The suction fan of a floor robot needs a floor that joins its motor, its air housing and its rubber mounts. All positions are in mm from the shaft, with the motor's upper face as zero height. The 48 g motor hangs below, with a 6.2 boss standing 1.5 high and M2 threads at (0, ±8.5), for screws that reach 3.7 below their washers; washer and head together are 1.9 high. A 60 impeller turns above at 14,000 rpm, its underside at 2.3, but raised to 4.2 between radii 2.5 and 10.4, and sloping back to 2.3 at radius 12.3, to clear those heads. The air housing stands on top; it is 74 inside about (3, 2), with 1.6 walls and an outlet from x 20 to 40 running to y −42, and takes 2.2 screws from below at (32, 31), (−26, 31) and (3, −39). Rubber grommets for a 1.5 panel, with an 8 groove and 11 flanges, sit at (−44, 16), (49, 18) and (−36, −24). Yearly need: 60,000.

A flat plate does the whole job, and 1.5 mm is the thickness the grommets grip. It also leaves 0.8 mm under the impeller, and 2.2 mm of each motor screw in its thread, a little over one diameter. A thicker plate would take from both.

It is injection moulded in ABS, since the outline and nine holes come out of one plain mould with nothing to drill. The plate follows the outside of the air housing and closes it from below.

Three ears, 13 mm wide, carry the grommets beyond the housing's wall, so their flanges lie free by more than 2 mm and the rubber can move. Three narrower ears take the housing's screws. A 6.3 mm hole centres the motor on its boss; the screw holes are 2.2 mm, so they do not fight that fit.

The model, in CadQuery:

```python
"""Fan base."""

import math
import cadquery as cq

THIN = 1.6
SIDES = (1, -1)  # the motor's screw holes lie toward +y and -y
SMALL_CLEAR = 2.4
FAN_MOTOR = (32, 19.5, 6.2, 17, 2)
SCROLL_OFFSET = (3, 2)
SCROLL_D = 74
OUTLET = (20, 42)
FAN_T, FAN_FEET, SCROLL_SCREWS = 1.5, [(-44, 16), (49, 18), (-36, -24)], [(32, 31), (-26, 31), (3, -39)]
GROMMET = (5, 8, 11, 1.8)


def slot(a, b, width):
    return (
        cq.Workplane("XY")
        .center((a[0] + b[0]) / 2, (a[1] + b[1]) / 2)
        .slot2D(math.dist(a, b) + width, width, math.degrees(math.atan2(b[1] - a[1], b[0] - a[0])))
        .extrude(FAN_T)
    )


def motor_holes(motor):
    return [(0, s * motor[3] / 2) for s in SIDES]


def volute(grow):
    x, y = SCROLL_OFFSET
    side = x + SCROLL_D / 2
    outlet = (
        cq.Workplane("XY")
        .box(OUTLET[0] + 2 * grow, OUTLET[1] + y, FAN_T, centered=False)
        .translate((side - OUTLET[0] - grow, -OUTLET[1], 0))
    )
    return cq.Workplane("XY").center(x, y).circle(SCROLL_D / 2 + grow).extrude(FAN_T).union(outlet)


base = volute(THIN)
for at in FAN_FEET:
    base = base.union(slot(SCROLL_OFFSET, at, GROMMET[2] + 2))
for at in SCROLL_SCREWS:
    base = base.union(slot(SCROLL_OFFSET, at, 6.4))

base = (
    base.faces(">Z")
    .workplane(origin=(0, 0, 0))
    .pushPoints([(0, 0)])
    .hole(FAN_MOTOR[2] + 0.1)
    .pushPoints(motor_holes(FAN_MOTOR))
    .hole(FAN_MOTOR[4] + 0.2)
    .pushPoints(FAN_FEET)
    .hole(GROMMET[1])
    .pushPoints(SCROLL_SCREWS)
    .hole(SMALL_CLEAR)
)

result = base
```
